Design the upper cover of a waterproof model servo. It closes the gear room, carries the output's upper bearing and mounts the servo. Heights are from the seam; x is from the case's middle.

- Middle case: 40.5 x 20.5 mm. Four 2 mm thread-forming screws at (±18, ±8) reach 7.9 mm in.
- Seal: 0.8 mm cord on an eight-sided line, 9.3 mm half width, 2.3 mm corner radius, its ends centred on x = ±10.
- Gear deck: eight-sided rim on the same centres, 9.05 mm half width, 2.05 mm corner radius, top at 2.3. Centre it and hold it down.
- At x = -10: bearing 12 x 3 mm from 12.3, 253 N radial; above it an O-ring 5.8 x 0.8 on a 6 mm shaft. The gear here reaches 8.7 mm out.
- Bushes 3.5 x 2 mm at x = 1 and 10.15, from 12.2; gears there reach 7.6 mm.
- Frame: face at 5.4, screws on 48.5 x 10 mm.
- Stop the gear's lug (2.4 mm wide, 7.7 mm radius, heights 9.2 to 11.9) at 94 degrees either side of -x.
- The arm turns at 17.3.

Hose water; 20,000 a year.

The cover combines a sealed shell, mounting ears and accurate gear centres. At 20,000 a year I mould it in 30 % glass-filled nylon, parted at the ears' underside with 0.6 degrees of draft each way. Moulding alone won't hold the gear centres, so the deck's pilot and the bearing and bush seats carry stock and are milled in one set-up.

The bearing seat is 11.96 mm, a 0.04 mm press. Its load is only 253 / (12 x 3) = 7 MPa. Above it a 7.25 mm gland squeezes the shaft's O-ring by about a fifth. The seam's rebate is 0.6 mm deep and squeezes the cord by a quarter; the screw pilots stay outside it, in the corners.

Two ribs reach down to the deck's rim. Two cored blocks stop the lug. Only about 1.5 x 2.3 mm of each touches it, so the stop is for faults. The ears are 2.6 mm thick, with 4.5 mm holes open at the ends.

The part in build123d (millimetres):

```python
"""Top cover. stock: what the moulding has on the pilot and in the seats, which are then cut in one set-up"""

import math
from build123d import *

CASE_L = 40.5
CASE_W = 20.5
CASE_R = 1
DRAFT = 0.6
LEAD_IN = 0.3
END_X = 10  # centres of the ends of the rebate, the pilot and the room
CORNER_CORE = 7  # an eight-sided outline's corner radius is its half width less this
SCREW_X = 18
SCREW_Y = 8
CASE_SCREWS = [(i * SCREW_X, j * SCREW_Y) for i in (-1, 1) for j in (-1, 1)]
SCREW_CLEAR = 2.2
SCREW_PILOT = 1.65  # for a thread-forming screw of 2 mm
REBATE_HALF = 9.75
REBATE_H = 0.6  # squeezes the cord by a quarter
STAGES = [
    (0.3, 10, 47),  # module, pinion's teeth, wheel's teeth; from the motor to the output
    (0.3, 12, 49),
    (0.3, 12, 49),
    (0.4, 13, 42),
]
CENTRES = [m * (pinion + wheel) / 2 for m, pinion, wheel in STAGES]
OUTPUT_X = -10
CENTRE_X = OUTPUT_X + CENTRES[3]
OUTER_X = CENTRE_X + CENTRES[2]
TRAVEL = 90  # each way from neutral
PIN_SPARE = 0.35  # of depth beyond each bush, for a pin at its longest
GEAR_GAP = 0.4
WHEEL_1_Z, WHEEL_1_W, WHEEL_2_W, OUTPUT_W, WHEEL_3_W = 1.3, 1.2, 1.4, 4.4, 2.3
WHEEL_2_Z = WHEEL_1_Z + WHEEL_1_W + GEAR_GAP
PINION_3_Z = WHEEL_2_Z + WHEEL_2_W + GEAR_GAP
OUTPUT_WHEEL_Z = PINION_3_Z + 0.1
WHEEL_3_Z = OUTPUT_WHEEL_Z + OUTPUT_W + GEAR_GAP
UPPER_BEARING_Z = WHEEL_3_Z + WHEEL_3_W + GEAR_GAP
UPPER_BUSH_Z = UPPER_BEARING_Z - 0.1
BUSH_L = 2
BUSH_SEAT = 3.47
BUSH_BOSS_D = 5.4
RELIEF_D, RELIEF_H = 10.6, 0.2  # over the bearing, so that the shoulder meets its outer ring only
STOP_W = 2.4
STOP_ANGLE = TRAVEL + 4  # inside the potentiometer's 110 each way
UPPER_BEARING = (6, 12, 3)  # MR126, static rating 295 N
UPPER_SEAT = 11.96
SHOULDER = 13.6
EAR_Z, EAR_T, EAR_L, EAR_W, EAR_R = 5.4, 2.6, 54.4, 18.4, 1.2
MOUNT_X, MOUNT_Y, MOUNT_D, MOUNT_SLOT = 24.25, 5, 4.5, 2.6  # standard servo mount, 48.5 x 10
HUMP_HALF, HUMP_TOP, HUMP_CHAMFER, HUMP_END = 9.6, 15.8, 1, 14
PLINTH_TOP, PLINTH_END, SLOPE_END = 14.2, 19.6, 15.8
LABEL_X, LABEL_HALF, LABEL_DEEP = (-2.3, 12.9), 7.4, 0.3
DIMPLE_X, DIMPLE_D, DIMPLE_DEEP = -1.2, 1.8, 0.25
STEP_D, STEP_TOP = 13.4, 16.4
BOSS_D, BOSS_TOP = 10.4, 17
STEP_CHAMFER = 0.3
OPENING_D = 6.2
PILOT_HALF = 9.07  # takes the deck's rim
ROOM_HALF, ROOM_TOP = 8.95, 12.3
VAULT_HALF, VAULT_END, VAULT_TOP = 8.3, 13.3, 14.4  # inside the hump
SEAT_WALL, SEAT_LEAD = 1.2, 0.2
GLAND_D, GLAND_H = 7.25, 1.1  # squeezes the shaft's O-ring by a fifth
LUG_L, LUG_Y, LUG_Z = 6.5, 4.6, WHEEL_3_Z  # the stop blocks
LUG_CORE, LUG_CORE_AT = (1.8, 1.3), (OUTPUT_X + 4.2, 7.6)
KEEP_X, KEEP_T, KEEP_Y = OUTPUT_X + 5.8, 1.4, 7.3  # ribs that hold the deck down
WHEEL_3_ROOM_R = 7.9
PILOT_DEEP = 12
RIB_T = 1
RIM_TOP = 2.3
UP = (Align.CENTER, Align.CENTER, Align.MIN)
DOWN = (Align.CENTER, Align.CENTER, Align.MAX)


def level(z, down=False):
    return Plane((0, 0, z), x_dir=(1, 0, 0), z_dir=(0, 0, -1 if down else 1))


def octagon_corners(half, start=None, end=None):
    """Corners of the eight-sided outline; start or end cuts it off square at that x."""
    side = half * math.tan(math.radians(22.5))
    right = [(END_X + side, -half), (END_X + half, -side), (END_X + half, side), (END_X + side, half)]
    left = [(-x, -y) for x, y in right]
    return ([(end, -half), (end, half)] if end is not None else right) + ([(start, half), (start, -half)] if start is not None else left)


def octagon(plane, half, start=None, end=None):
    with BuildSketch(plane) as outline:
        Polygon(*octagon_corners(half, start, end), align=None)
        fillet(outline.vertices(), half - CORNER_CORE)
    return outline.sketch


def hump_plan(plane, half, end):
    """Round about the output, square at the other end."""
    with BuildSketch(plane) as outline:
        with BuildLine():
            Polyline((OUTPUT_X, -half), (end, -half), (end, half), (OUTPUT_X, half))
            ThreePointArc((OUTPUT_X, half), (OUTPUT_X - half, 0), (OUTPUT_X, -half))
        make_face()
    return outline.sketch


stock = 0.0

with BuildPart() as cover:
    # walls and ears, drafted both ways from the ears' underside
    with BuildSketch(level(EAR_Z)):
        RectangleRounded(CASE_L + 0.1, CASE_W + 0.1, CASE_R)
    extrude(amount=SHOULDER - EAR_Z, taper=DRAFT)
    fillet(cover.edges().group_by(Axis.Z)[-1], 0.3)
    with BuildSketch(level(EAR_Z, down=True)):
        RectangleRounded(CASE_L + 0.1, CASE_W + 0.1, CASE_R)
    extrude(amount=EAR_Z, taper=DRAFT)
    with BuildSketch(level(EAR_Z)) as ears:
        RectangleRounded(EAR_L, EAR_W, EAR_R)
        with GridLocations(2 * MOUNT_X, 2 * MOUNT_Y, 2, 2):
            Circle(MOUNT_D / 2, mode=Mode.SUBTRACT)
        with GridLocations(EAR_L, 2 * MOUNT_Y, 2, 2):
            Rectangle(EAR_L - 2 * MOUNT_X, MOUNT_SLOT, mode=Mode.SUBTRACT)
    extrude(amount=EAR_T, taper=DRAFT)

    # hump over the gears, sloping down to a plinth
    with BuildPart() as hump:
        extrude(hump_plan(level(SHOULDER), HUMP_HALF, PLINTH_END), HUMP_TOP - SHOULDER)
        chamfer(hump.edges().group_by(Axis.Z)[-1].sort_by(Axis.X)[:-1], HUMP_CHAMFER)
        with BuildSketch(Plane.XZ):
            Polygon((HUMP_END, HUMP_TOP), (SLOPE_END, PLINTH_TOP), (PLINTH_END, PLINTH_TOP), (PLINTH_END, HUMP_TOP), align=None)
        extrude(amount=CASE_W, both=True, mode=Mode.SUBTRACT)
    with BuildSketch(level(HUMP_TOP)):
        with Locations((sum(LABEL_X) / 2, 0)):
            RectangleRounded(LABEL_X[1] - LABEL_X[0], 2 * LABEL_HALF, 0.5)
    extrude(amount=-LABEL_DEEP, mode=Mode.SUBTRACT)
    with Locations((DIMPLE_X, 0, HUMP_TOP - LABEL_DEEP)):
        Cone(DIMPLE_D / 2 - 0.1, DIMPLE_D / 2, DIMPLE_DEEP, align=DOWN, mode=Mode.SUBTRACT)
    for d, top in ((STEP_D, STEP_TOP), (BOSS_D, BOSS_TOP)):
        with Locations((OUTPUT_X, 0, HUMP_TOP)):
            Cylinder(d / 2, top - HUMP_TOP, align=UP)
        chamfer(cover.edges().group_by(Axis.Z)[-1], STEP_CHAMFER)

    # seal rebate, pilot for the deck, gear room
    extrude(octagon(level(0), REBATE_HALF), REBATE_H, mode=Mode.SUBTRACT)
    extrude(octagon(level(0), PILOT_HALF - stock), RIM_TOP, mode=Mode.SUBTRACT)
    with BuildSketch(level(RIM_TOP)):
        SlotCenterToCenter(2 * END_X, 2 * ROOM_HALF)
    extrude(amount=ROOM_TOP - RIM_TOP, taper=DRAFT, mode=Mode.SUBTRACT)
    with BuildSketch(level(ROOM_TOP)):
        SlotCenterToCenter(2 * END_X, 2 * VAULT_HALF)
        with Locations((VAULT_END, 0)):
            Rectangle(CASE_L, CASE_W, align=(Align.MAX, Align.CENTER), mode=Mode.INTERSECT)
    extrude(amount=VAULT_TOP - ROOM_TOP, taper=3 * DRAFT, mode=Mode.SUBTRACT)

    # bearing boss, bush bosses, spine, stop blocks and the deck's ribs hang from the roof
    with BuildSketch(level(VAULT_TOP, down=True)):
        with Locations((OUTPUT_X, 0)):
            Circle(UPPER_BEARING[1] / 2 + SEAT_WALL)
    extrude(amount=VAULT_TOP - UPPER_BEARING_Z, taper=3 * DRAFT)
    with BuildSketch(level(UPPER_BEARING_Z)):
        with Locations((CENTRE_X, 0), (OUTER_X, 0)):
            Circle(BUSH_BOSS_D / 2)
        with Locations((OUTPUT_X, 0)):
            Rectangle(VAULT_END - OUTPUT_X, RIB_T, align=(Align.MIN, Align.CENTER))
    extrude(amount=VAULT_TOP - UPPER_BEARING_Z)
    with BuildSketch(level(LUG_Z)):
        with Locations((OUTPUT_X, 0)):
            Rectangle(LUG_L, 2 * (ROOM_HALF + 0.1), align=(Align.MIN, Align.CENTER))
            Circle(UPPER_SEAT / 2 + SEAT_LEAD + 0.02, mode=Mode.SUBTRACT)
            for side in (-1, 1):
                Rectangle(CASE_L, STOP_W, rotation=side * STOP_ANGLE, mode=Mode.SUBTRACT)
        Rectangle(CASE_L, 2 * LUG_Y, mode=Mode.SUBTRACT)
        with Locations((CENTRE_X, 0)):
            Circle(WHEEL_3_ROOM_R, mode=Mode.SUBTRACT)
    extrude(amount=VAULT_TOP - LUG_Z, taper=-DRAFT)
    with BuildSketch(level(ROOM_TOP, down=True)):
        with Locations(*[(KEEP_X, side * (KEEP_Y + HUMP_HALF) / 2) for side in (-1, 1)]):
            Rectangle(KEEP_T, HUMP_HALF - KEEP_Y)
    extrude(amount=ROOM_TOP - RIM_TOP, taper=DRAFT)

    # each stop block is cored
    with BuildSketch(level(LUG_Z)):
        with GridLocations(0, 2 * LUG_CORE_AT[1], 1, 2):
            with Locations((LUG_CORE_AT[0], 0)):
                RectangleRounded(*LUG_CORE, 0.4)
    extrude(amount=VAULT_TOP - LUG_Z, taper=DRAFT, mode=Mode.SUBTRACT)

    # seats of the bearing, the shaft's ring and the bushes; the screws' pilots
    width = UPPER_BEARING[2]
    with Locations((OUTPUT_X, 0, UPPER_BEARING_Z)):
        for d, deep in ((UPPER_SEAT, width), (RELIEF_D, width + RELIEF_H), (GLAND_D, width + GLAND_H)):
            Cylinder(d / 2 - stock, deep - stock, align=UP, mode=Mode.SUBTRACT)
        Cone(UPPER_SEAT / 2 + SEAT_LEAD, UPPER_SEAT / 2 - stock, SEAT_LEAD + stock, align=UP, mode=Mode.SUBTRACT)
        Cylinder(OPENING_D / 2, BOSS_TOP, align=UP, mode=Mode.SUBTRACT)
    with Locations((CENTRE_X, 0, UPPER_BUSH_Z), (OUTER_X, 0, UPPER_BUSH_Z)):
        Cylinder(BUSH_SEAT / 2 - stock, BUSH_L - stock, align=UP, mode=Mode.SUBTRACT)
        Cone(BUSH_SEAT / 2 + LEAD_IN, BUSH_SEAT / 2 - stock, LEAD_IN + stock, align=UP, mode=Mode.SUBTRACT)
        Cylinder(SCREW_CLEAR / 2, BUSH_L + PIN_SPARE, align=UP, mode=Mode.SUBTRACT)
    with BuildSketch():
        with Locations(*CASE_SCREWS):
            Circle(SCREW_PILOT / 2 + 0.04)
    extrude(amount=PILOT_DEEP, taper=DRAFT, mode=Mode.SUBTRACT)

result = cover.part
```
